- Joins a hydrogen relief pipe to the nozzle that blows the gas out of the case, and passes the jet's thrust to a bulkhead.
- Datum: the bulkhead's outer face, at the centre of a 12.3 mm hole. The sheet is 1.5 mm thick, and its inner side can be reached.
- An 8 mm steel pipe arrives from one side, parallel to the bulkhead, its axis 7 mm out.
- The nozzle has a G1/8 thread 5 mm long and is screwed in from outside, through a hole in the case's wall. That wall starts 17.8 mm out. A rubber grommet with a 19 mm bore lines the hole, and its inner lip starts 16 mm out.
- Gas at about 15 bar by estimate, in a fire.
- Thrust about 35 N, also an estimate, at 45° to the axis, crossing it 21 mm out.
- 1,200 a year.

Pipe, nozzle and bulkhead meet here within 16 mm, too little for a bought elbow with a nut on each arm. One turned piece of 304 does it: a body 20 mm across and 15 mm high, which stays 1 mm clear of the grommet's lip.

Its neck is threaded M12 × 1.5 and 10 mm long, enough for the sheet and a nut 6 mm high. An undercut behind the thread lets the shoulder sit flat on the bulkhead. Sideways, the thrust is 25 N × 21 mm = 525 N mm. On the undercut's 9.8 mm that is 6 MPa.

The pipe's socket is drilled from the side, 8.1 mm wide for the braze to flow, with 3 mm of metal left toward the bulkhead. The outer end is tapped G1/8. The nozzle's 5 mm of thread stops level with the edge of the pipe's 6 mm bore, so it doesn't throttle the gas.

CAD program (FreeCAD, mm):

```python
"""Relief elbow. Z = 0 on the back of the bulkhead, which its neck is nutted in; the pipe comes from -X, and the nozzle is screwed in on top."""

import FreeCAD as App
import Part
from FreeCAD import Vector

DOWN = Vector(0, 0, -1)
LEFT = Vector(-1, 0, 0)
TRAY_Y = (-320, 356)
PIPE_D = 8
PIPE_WALL = 1
PIPE_SOCKET = 5
PIPE_PLAY = 0.1
NOZZLE_X = 150
PIPE_Y = 363
PIPE_END = NOZZLE_X - 6
OUTLET_D, OUTLET_H, OUTLET_TAP, OUTLET_NECK, OUTLET_UNDERCUT = 20, 15, 8.5, (12, 1.5, 10), (9.8, 2.5)  # the neck: thread, pitch, length
G18_D = 9.73
G18_CORE = 8.8


def facing(at, way):
    """A place whose Z axis points that way."""
    return App.Placement(at, App.Rotation(Vector(0, 0, 1), way))


def blind_thread(at, way, d, depth, core):
    """A tapped hole, whose core hole goes on a little."""
    return [Part.makeCylinder(d / 2, depth, at, way), Part.makeCylinder(core / 2, depth + 3, at, way)]


def turned(profile):
    """A piece of revolution about Z, from corners (r, z)."""
    points = [Vector(r, 0, z) for r, z in profile]
    face = Part.Face(Part.makePolygon(points + points[:1]))
    return face.revolve(Vector(0, 0, 0), Vector(0, 0, 1), 360)


def pipe_socket():
    """The room for the pipe's end from Z = 0 up, and under the drill's cone the bore that goes on."""
    r, bore = (PIPE_D + PIPE_PLAY) / 2, PIPE_D / 2 - PIPE_WALL
    return turned([(0, -2 * bore), (bore, -2 * bore), (bore, 0.6 * (bore - r)), (r, 0), (r, PIPE_SOCKET), (0, PIPE_SOCKET)])


r, (neck, _, length), (waist, wide), pipe = OUTLET_D / 2, OUTLET_NECK, OUTLET_UNDERCUT, PIPE_Y - TRAY_Y[1]
outlet = turned([(0, -length), (neck / 2 - 1, -length), (neck / 2, 1 - length), (neck / 2, -wide), (waist / 2, -wide), (waist / 2, 0), (r, 0), (r, OUTLET_H), (0, OUTLET_H)])
for hole in blind_thread(Vector(0, 0, OUTLET_H), DOWN, G18_D, OUTLET_TAP, G18_CORE):  # G1/8
    outlet = outlet.cut(hole)
socket = pipe_socket()
socket.Placement = facing(Vector(PIPE_END - NOZZLE_X, 0, pipe), LEFT)
outlet = outlet.cut(socket)

result = outlet
Part.show(result)
```
